We build 1,000 boards a year, each with one 5 mm capacitor raised over the end of a regulator's pin row, and it needs steadying. Take the point on the board under the can's axis as zero, with x and y along the board's edges.

- Can with sleeve: 5.3 mm across, from 2.85 to 14.15 mm above the board.
- Its leads: 0.5 mm wire, into the board at (±1, 1.5).
- Regulator lead tips, 1 mm high: (-5.4, -1.4), (-2.9, -1.4), (-0.4, -1.4).
- Solder joints of a part below, 1.6 mm across and 1.2 mm high: (2.3, -2.65) and (2.3, -0.15).
- Keep clear: a power transistor's pin at (6.2, -1.4), a connector from y = 3.7 upward that reaches to x = 0.2, and the board's edge at y = -6.6.

A hand may push the can's top with 1 N; shaking is 0.5 g. Air is cleanroom grade, up to 40 °C. The pins carry up to 26.4 V. The work comes after washing and test.

Pins at up to 26.4 V stand under and beside the can, so the support must insulate as well as hold. White neutral-cure silicone does both. Dispensed as a non-slump paste, it takes the shape of the gap and needs no clip or extra holes in a crowded space.

I bring it 4.5 mm up from the board, which covers up to 1.5 mm of the can's foot. Without it, 1 N at the top would put about 570 MPa into the two wires.

The foot is about 8.4 x 8.2 mm and reaches further toward -y than +y. That way it takes in both solder joints and the two nearer regulator tips; the third tip stays outside. It stops about 1.5 mm short of the board's edge, about 0.5 mm short of the connector and clear of the transistor's pin. The sides lean in toward the can, to 76% of the foot at the top.

CAD program (CadQuery, mm):

```python
"""Small silicone bed."""

import math

import cadquery as cq

BOARD_T = 1.6
TAIL = 1  # clipped leads stand this far out of the board
GRID = 2.54
LEAD_W = 0.75
LEAD_T = 0.5
LEAD_BEND = 0.8
SMALL_CAN = (5, 11, 2, 3, 1.5)  # stands over U2's joints
SLEEVE_T = 0.15
CAN_CORNER = 0.4
CAN_LEAD_D = 0.5
BED_GRIP = 1.5  # the silicone rises this far up a can
BED_SLUMP = [(0, 1), (0.55, 0.94), (1, 0.76)]  # share of the height, size of the outline there
SMALL_BED = [(-4.2, -1.2), (-2.8, -3.9), (-0.8, -5), (1.7, -4.4), (3.7, -3.1), (4.2, -0.4), (3, 2.2), (0, 3.2), (-3.3, 1.7)]
JOINT_D, JOINT_H = 1.6, 1.2  # solder joints under the beds


def row(count, pitch, y=0):
    return [((k - (count - 1) / 2) * pitch, y) for k in range(count)]


PATTERNS = {
    "TO-220": row(3, GRID),
    "ceramic": row(2, 2.5),
}
POWER_INSET, REG_AT = 5.2, 25.2  # pin rows from the edge; each regulator's place along its edge
PARTS = {
    "U2": ("TO-220", REG_AT, POWER_INSET, 180),
    "C4": ("small can", 28.1, 6.6, 0),
    "C6": ("ceramic", 30.4, POWER_INSET, 90),  # on the underside
}


def place(ref):
    _, x, y, angle = PARTS[ref]
    return cq.Location((x, y, 0), (0, 0, 1), angle)


def holes(ref, origin):
    """The pin positions of a part, seen from the part at the origin."""
    frame = place(origin).inverse * place(ref)
    return [(frame * cq.Location((x, y, 0))).toTuple()[0] for x, y in PATTERNS[PARTS[ref][0]]]


def can(size, skin=0):
    """A can over the board's top face at z = 0; skin makes it larger all round."""
    d, high, _, lift, _ = size
    return (
        cq.Workplane("XY", origin=(0, 0, lift - skin))
        .circle(d / 2 + skin)
        .extrude(high + 2 * skin)
        .edges("%CIRCLE")
        .fillet(CAN_CORNER + skin)
    )


def cranked_lead(size):
    _, _, _, lift, crank = size
    trim = LEAD_BEND * math.tan(math.radians(22.5))  # from each corner to its bend's ends
    slant = trim / math.sqrt(2)
    path = (
        cq.Workplane("YZ")
        .moveTo(0, lift)
        .lineTo(0, crank + trim)
        .tangentArcPoint((slant, crank - slant), relative=False)
        .lineTo(crank - slant, slant)
        .tangentArcPoint((crank, -trim), relative=False)
        .lineTo(crank, -BOARD_T - TAIL)
    )
    return cq.Workplane("XY", origin=(0, 0, lift)).circle(CAN_LEAD_D / 2).sweep(path)


outline = SMALL_BED
size = SMALL_CAN
ref = "C4"
regulator = "U2"
ceramic = "C6"

sections = [
    cq.Workplane("XY", origin=(0, 0, rise * (size[3] + BED_GRIP)))
    .spline([(spread * x, spread * y) for x, y in outline], periodic=True, makeWire=True)
    .val()
    for rise, spread in BED_SLUMP
]
silicone = cq.Workplane(obj=cq.Solid.makeLoft(sections)).cut(can(size, SLEEVE_T))

lead = cranked_lead(size)
for x, y in row(2, size[2]):
    silicone = silicone.cut(lead.translate((x, y, 0)))

silicone = silicone.cut(
    cq.Workplane("XY").pushPoints(holes(regulator, ref)).box(LEAD_W, LEAD_T, 2 * TAIL)
)
silicone = silicone.cut(
    cq.Workplane("XY").pushPoints(holes(ceramic, ref)).circle(JOINT_D / 2).extrude(JOINT_H, both=True)
)

result = silicone
```
